- Closes in the left drive wheel of a robot vacuum and holds its swinging gear arm in the chassis.
- Datum: the arm's pivot axis at the robot's mid-plane; x left, y forward, z up, in mm.
- Chassis: floor at z −16.5; boss tops, 6.4 diameter, at z −9 and (97, −92.3), (132.8, −56.1), (122, 22.1); half-round saddles under both pivots.
- Arm: journals of 7 at x 87 and 28.2 at x 127; case radius 22.5 round the axle at y −50.1. The wheel, 68 × 17 at x 116.5, drops 21.
- A horn of radius 26 on the arm is pulled by an 11 N spring, whose far end is held at (101, −67, 30).
- A microswitch, holes 6.5 apart, sits behind the horn at (91, −20, 30).
- Wheel load: 13 N.
- Leads pass ahead and over the top; deck at z 44.5.
- Dust, hair. 60,000 a year.

So many jobs in one place call for a moulding. ABS with 2 mm walls carries these loads easily.

The shell is open below and drops over the fitted arm. Its bearing notches are open downward too and close the pivots against the saddles. The arch's inside radius is 35.6 mm, 1.6 mm outside the tyre. A stop above the axle takes what the spring doesn't: 13 − 11 × 26/50 = 7 N. The horn's slot ends where the wheel has dropped 21 mm.

The spring hooks on a 4.2 mm bar held at both ends. Over a span of at most 9.2 mm, 11 N gives about 3.5 MPa.

The core leaves downward and forms the undersides of this bar and of the cable hooks through windows. One slide forms the switch's seat. Cups over the three bosses locate the housing for its screws. A hooked trough at the front and forks over the arch keep leads away from horn and spring.

The part in build123d (millimetres):

```python
"""Left wheel housing.

Origin on the floor midway between the raised wheels; x right, y forward, z up.
The brief's datum, the arm's pivot axis, lies at y 50.1, z 34, and its x is reversed: the part lies at negative x.
"""

import math
from build123d import *

SIDES = (-1, 1)  # left, right
WALL = 2.0
SKIN = 2.5
DRAFT, RIB_DRAFT = 1.0, 0.6
LEAD_IN = 0.4
BIG = dict(d=2.9, head=5.5, high=2.4, pilot=2.3, clear=3.2, boss=6.4)
TINY = dict(d=1.6, head=3, high=1.3, pilot=1.3)
HEIGHT = 85
DECK_Z = 81
DECK_UNDER = DECK_Z - SKIN
FLOOR_TOP = 17.5
TINE_T = 1.6
TINE_W = 4
FINE = 0.5
COARSE = 0.7
PINION_N, IDLER_N, FINAL_N = 12, 42, 54
STAGE = FINE * (PINION_N + IDLER_N) / 2
FINAL_STAGE = COARSE * (PINION_N + FINAL_N) / 2
WHEEL_D = 68
AXLE_Z, ARM_L = WHEEL_D / 2, 2 * STAGE + FINAL_STAGE
ARM_X = 104.2
ARM_DEPTH = 13
ARM_NOSE_R = 15
ARM_END_R = 22.5
ARM_TUBE_D = 28.6
TRUNNION_D = 7
HORN_STOP_Y = ARM_L - 12.8  # the slot's end, where the wheel has dropped by 21
HORN_R = 26
HORN_PEG_D = 4.2
ANCHOR = (-17, 64)
ANCHOR_X = (96.2, 105.4)
HOOD_X, HOOD_Y, HOOD_STEP_X = (86.4, 128.6), (-38, 68), 104.5
HOOD_SCREWS, HOOD_SEAT_Z = [(97, -42.2), (132.8, -6), (122, 72.2)], 25
TROUGH_X, TROUGH_Y, TROUGH_Z, TROUGH_HOOKS_X = (88.6, 116), (59.6, 66), 59, (101, 112)
ARCH_FORK_X, ARCH_FORK_GAP, ARCH_FORKS = 120, 5, [(42, 64), (13, DECK_UNDER - 0.7), (-13, DECK_UNDER - 0.7)]
DROP_SWITCH_AT, DROP_PITCH, DROP_T = (91.3, 30.2, 63.9), 6.5, 5.8


def polar(r, angle, centre=(0, 0)):
    return centre[0] + r * math.cos(math.radians(angle)), centre[1] + r * math.sin(math.radians(angle))


def lean(height, angle=DRAFT):
    return height * math.tan(math.radians(angle))


def both(*points):
    """Each point and its mirror image, left first."""
    return [(s * x, y) for x, y in points for s in SIDES]


def disc(d, *centres):
    with BuildSketch() as shape:
        with Locations(*(centres or [(0, 0)])):
            Circle(d / 2)
    return shape.sketch


def slab(width, length, *centres, r=0):
    with BuildSketch() as shape:
        with Locations(*(centres or [(0, 0)])):
            RectangleRounded(width, length, r) if r else Rectangle(width, length)
    return shape.sketch


def span(x0, x1, y0, y1, r=0):
    return slab(abs(x1 - x0), abs(y1 - y0), ((x0 + x1) / 2, (y0 + y1) / 2), r=r)


def outline(*points, r=0):
    turn = sum(a[0] * b[1] - a[1] * b[0] for a, b in zip(points, points[1:] + points[:1]))
    with BuildSketch() as shape:
        Polygon(*(points if turn > 0 else points[::-1]), align=None)
        if r:
            fillet(shape.vertices(), r)
    return shape.sketch


def wrap(*circles):
    """The outline of a band laid round circles (x, y, r), given anticlockwise."""
    ways = [math.degrees(math.atan2(b[1] - a[1], b[0] - a[0]) - math.acos((a[2] - b[2]) / math.dist(a[:2], b[:2]))) for a, b in zip(circles, circles[1:] + circles[:1])]
    with BuildSketch() as shape:
        with BuildLine():
            for k, (x, y, r) in enumerate(circles):
                sweep, (*centre, next_r) = (ways[k] - ways[k - 1]) % 360, circles[(k + 1) % len(circles)]
                ThreePointArc(*[polar(r, ways[k - 1] + sweep * part, (x, y)) for part in (0, 0.5, 1)])
                Line(polar(r, ways[k], (x, y)), polar(next_r, ways[k], centre))
        make_face()
    return shape.sketch


def prism(sketch, z0, z1, draft=0, plane=Plane.XY):
    """The sketch carried from z0 to z1; with draft its sides lean in toward z1."""
    way, solids = Vector(0, 0, z1 - z0), []
    for face in sketch.faces():
        solid = Solid.extrude(face.moved(Pos(0, 0, z0)), way)
        if draft:
            sides = [f for f in solid.faces() if f.bounding_box().size.Z > way.length / 2]
            solid = solid.draft(sides, Plane((0, 0, z0), z_dir=way), draft)
        solids.append(solid.moved(plane.location))
    return solids[0] if len(solids) == 1 else Compound(solids)


def pad(sketch, z0, z1, draft=0, plane=Plane.XY):
    add(prism(sketch, z0, z1, draft, plane).solids())


def pocket(sketch, z0, z1, draft=0, plane=Plane.XY):
    add(prism(sketch, z0, z1, draft, plane).solids(), mode=Mode.SUBTRACT)


def turned(*points, start=0, arc=360):
    """A section of points (r, z), revolved about z."""
    return Solid.revolve(Plane.XZ * outline(*points).face(), arc, Axis.Z).rotate(Axis.Z, start)


def bore(d, z0, z1, *centres, lead=LEAD_IN, draft=0, plane=Plane.XY):
    """Round holes from z0 to z1, with a lead-in at z0."""
    tool = turned((0, z0), (d / 2 + lead, z0), (d / 2, z0 + math.copysign(lead, z1 - z0)), (d / 2 - lean(abs(z1 - z0) - lead, draft), z1), (0, z1))
    add([tool.moved(plane.location * Pos(*at)) for at in centres or [(0, 0)]], mode=Mode.SUBTRACT)


def fork(gap, turn=0):
    """Two tines that a lead is pressed between, along y."""
    return slab(TINE_T, TINE_W, *both(((gap + TINE_T) / 2, 0)), r=0.6).rotate(Axis.Z, turn)


def hood_side(grow):
    """The wheel housing's roof over the arm, seen from the side."""
    front = wrap((0, AXLE_Z, ARM_END_R + 0.5 + grow), (ARM_L, AXLE_Z, ARM_NOSE_R + 1.5 + grow))
    return front + span(-60, 90, 0, AXLE_Z + 6 + grow)


def hood_body(inset):
    """The wheel housing's outside, or with inset its inside."""
    plan = span(HOOD_X[0] + inset, HOOD_X[1] - inset, HOOD_Y[0] + inset, HOOD_Y[1] - inset, r=3 - inset)
    low = prism(plan, FLOOR_TOP, HEIGHT, RIB_DRAFT) & prism(hood_side(WALL - inset), HOOD_X[0] - 1, HOOD_X[1] + 1, plane=Plane.YZ)
    plan = span(HOOD_STEP_X + inset, HOOD_X[1] - inset, HOOD_Y[0] + inset, HOOD_Y[1] - inset, r=3 - inset)
    arch = prism(plan, FLOOR_TOP, HEIGHT, RIB_DRAFT) & prism(disc(WHEEL_D + 7.2 - 2 * inset, (0, AXLE_Z)) & span(-60, 60, AXLE_Z + 2, HEIGHT), HOOD_X[0], HOOD_X[1] + 1, plane=Plane.YZ)
    return low + arch


SWITCH_WALL_X = (DROP_SWITCH_AT[0] + DROP_T / 2, DROP_SWITCH_AT[0] + DROP_T / 2 + 3.4)
SWITCH_SCREWS = [(DROP_SWITCH_AT[1], DROP_SWITCH_AT[2] + s * DROP_PITCH / 2) for s in SIDES]


def anchor_window():
    """The core forms the underside of the spring's bar through it."""
    return prism(span(*ANCHOR_X, ANCHOR[0] - HORN_PEG_D / 2 - 0.4, ANCHOR[0] + HORN_PEG_D / 2 + 0.4), AXLE_Z + 12, ANCHOR[1], DRAFT)


def hook_windows():
    """And the undersides of the trough's hooks through these."""
    return [prism(span(x - 2.4, x + 2.4, TROUGH_Y[0] + 1.3, TROUGH_Y[1] - 0.3), AXLE_Z + 4, TROUGH_Z - 1.6, DRAFT) for x in TROUGH_HOOKS_X]


s = -1

(_, y, z), (face, back) = DROP_SWITCH_AT, SWITCH_WALL_X
with BuildPart() as hood:
    add(hood_body(0))
    # cups over the chassis' bosses, each tied to the wall
    pad(disc(BIG["boss"] + 4.6, *HOOD_SCREWS), FLOOR_TOP, HOOD_SEAT_Z + WALL, DRAFT)
    # post of the spring's bar, and the wall that the drop switch is screwed to
    pad(span(ANCHOR_X[0] - WALL, ANCHOR_X[0] + 0.6, ANCHOR[0] - 6, ANCHOR[0] + 3, r=0.8), AXLE_Z + 6, ANCHOR[1] + 2.6, RIB_DRAFT)
    pad(span(face - 0.5, back, y - 4, y + 3.4), z - 12, z + 6, RIB_DRAFT)
    # cable ways, which keep the leads from horn and spring
    for y0, y1 in ((TROUGH_Y[0] - 1.7, TROUGH_Y[0]), (TROUGH_Y[1], TROUGH_Y[1] + 1.7)):
        pad(span(*TROUGH_X, y0, y1), AXLE_Z + 7, TROUGH_Z, RIB_DRAFT)
    pad(slab(4, 2.2, *[(x, TROUGH_Y[1] + 0.1) for x in TROUGH_HOOKS_X]), AXLE_Z + 7, TROUGH_Z, RIB_DRAFT)
    for at, top in ARCH_FORKS:
        pad(fork(ARCH_FORK_GAP).moved(Pos(ARCH_FORK_X, at)), top - 14, top, RIB_DRAFT)
    add(hood_body(WALL), mode=Mode.SUBTRACT)
    add([anchor_window(), *hook_windows()], mode=Mode.SUBTRACT)
    for x in TROUGH_HOOKS_X:
        pad(span(x - 1.8, x + 1.8, TROUGH_Y[0] + 1.8, TROUGH_Y[1] - 0.4), TROUGH_Z - 1.6, TROUGH_Z)
    pad(disc(HORN_PEG_D, ANCHOR), ANCHOR_X[0] - 1, ANCHOR_X[1] + 0.5, plane=Plane.YZ)
    pocket(span(face - 1, face, y - 5, y + 5), z - 7, z + 7)
    bore(TINY["pilot"], face, back, *SWITCH_SCREWS, lead=0.2, plane=Plane.YZ)
    pocket(disc(BIG["boss"] + 0.6, *HOOD_SCREWS), FLOOR_TOP, HOOD_SEAT_Z, DRAFT)
    pocket(disc(BIG["clear"], *HOOD_SCREWS), HOOD_SEAT_Z, HOOD_SEAT_Z + WALL)
    pad(span(ARM_X - ARM_DEPTH + 0.5, ARM_X - ARM_DEPTH + 3.5, -3, 3), AXLE_Z + ARM_END_R + 1, AXLE_Z + ARM_END_R)  # upper stop of the arm
    # bearings of the arm, open toward the chassis' saddles, and the slot of its horn
    for x0, d in ((HOOD_X[0], TRUNNION_D + 0.3), (HOOD_X[1] - WALL - 1, ARM_TUBE_D - 0.1)):
        pocket(wrap((ARM_L, AXLE_Z, d / 2), (ARM_L, 0, d / 2 + 0.6)), x0 - 0.5, x0 + WALL + 1, plane=Plane.YZ)
    pocket(span(ARM_X - ARM_DEPTH - 0.6, ARM_X - 0.4, HORN_STOP_Y, ARM_L + 7), AXLE_Z + 10, AXLE_Z + HORN_R, RIB_DRAFT)
    if s < 0:
        mirror(about=Plane.YZ, mode=Mode.REPLACE)

result = hood.part
```
